- Fixed half of the valve that switches a sample loop in and out of a liquid stream at up to 5 MPa.
- Datum: sealing face z = 0, valve axis x = y = 0.
- A flat rotor presses on it with 400 N and turns through 60°. It touches between diameters 3 and 9, and its 1 mm grooves join neighbouring ports on a 6 mm circle, six ports in all.
- Housing behind: 50 across, M3 threads on a 20.5 mm square, two 3 mm dowels standing out 3.5 at x -8, y ±19.
- Each port takes a 10-32 coned fitting for 1/16 inch tube, with a head 9 mm across that is tightened by finger.
- Samples are proteins in small volumes, so little liquid may stay behind. Cleaning is with 1 M sodium hydroxide.
- 600 a year.

The six passages have to meet on a 6 mm circle, yet six fittings need room for fingers. I spread them over a cone. Each port starts 21 mm from the axis and slopes down at about 44° to the sealing face, so neighbouring fittings are also 21 mm apart.

PEEK resists hydroxide, takes a 10-32 thread, and can be finished flat to seal against the rotor without a gasket. The body is turned from rod, 52 mm across and 21 high. Each port is then cut on an angle plate.

The last part of each passage is 1 mm, about 13 mm long, and holds only 10 µL. Where it breaks out on the slant it is about 1.4 mm long, which stays inside the rotor's contact ring.

Four M3 screws, sunk 2.5 mm below the top, bear on 18.5 mm of material and share the 400 N. Both dowel holes lie to one side of the axis, so the stator fits only one way round.

CAD program (CadQuery, mm):

```python
"""Loop stator."""

import math

import cadquery as cq

DOWEL = (3, 10)
DOWEL_IN = 6.5
DOWEL_SLIP = 3.04
STATOR, STATOR_RIM, STATOR_TOP, PORT_R = (52, 21), 13, 33, 21
PORT_H = STATOR_RIM + (STATOR[1] - STATOR_RIM) * (STATOR[0] - 2 * PORT_R) / (STATOR[0] - STATOR_TOP)
STATOR_SCREWS, SCREW_SEAT = [(x, y) for x in (-10.25, 10.25) for y in (-10.25, 10.25)], 18.5
LOOP_CIRCLE = 3
LOOP_PORTS = [(60 * k, LOOP_CIRCLE) for k in range(6)]
STATOR_DOWELS = [(-8, 19), (-8, -19)]  # they fit one way only
FINE_PASSAGE = 1
POINT = 0.3  # a drill's point is 0.3 of its diameter long


def drilled(d, depth, top=0):
    """A blind hole down from top, as (diameter, z) steps."""
    return [(d, top), (d, -depth), (0, -depth - POINT * d)]


def dowel_hole(d, depth):
    """Reamed to depth, in a drilled hole that is 1 deeper."""
    return [(d, 0), (d, -depth), *drilled(DOWEL[0] - 0.1, depth + 1, -depth)]


def flat_port(d, core, thread, depth):
    return [(d, 2), (d, -thread), (core, -thread), (core, -depth)]


FINE, CONE, PILOT = (4.83, 0.794, 4.05, 5, 6.2), 9.5, (1.65, 12)  # diameter, pitch, core, thread, core depth
FINE_PORT = [*flat_port(FINE[0], *FINE[2:]), (PILOT[0], -CONE), (PILOT[0], -PILOT[1])]
DOWEL_SOCKET = dowel_hole(DOWEL_SLIP, DOWEL[1] - DOWEL_IN + 0.5)
STATOR_BODY = [(STATOR[0], 0), (STATOR[0], STATOR_RIM), (STATOR_TOP, STATOR[1])]


def turned(steps):
    """Revolves (diameter, z) steps about z."""
    points = [(0, steps[0][1]), *[(d / 2, z) for d, z in steps if d], (0, steps[-1][1])]
    return cq.Workplane("XZ").polyline(points).close().revolve(360, (0, 0), (0, 1))


def stator_port(angle, aim):
    """A port in the stator's cone, whose passage meets the sealing face at radius aim."""
    tilt = math.degrees(math.atan2(PORT_R - aim, PORT_H))
    return (
        turned([*FINE_PORT, (FINE_PASSAGE, -PILOT[1]), (FINE_PASSAGE, -30)])
        .rotate((0, 0, 0), (0, 1, 0), tilt)
        .translate((PORT_R, 0, PORT_H))
        .rotate((0, 0, 0), (0, 0, 1), angle)
    )


body = (
    turned(STATOR_BODY)
    .faces(">Z")
    .workplane(origin=(0, 0, 0))
    .pushPoints(STATOR_SCREWS)
    .cboreHole(3.4, 7, STATOR[1] - SCREW_SEAT)
)

socket = turned(DOWEL_SOCKET).rotate((0, 0, 0), (1, 0, 0), 180)
for x, y in STATOR_DOWELS:
    body = body.cut(socket.translate((x, y, 0)))

for port in LOOP_PORTS:
    body = body.cut(stator_port(*port))

result = body
```
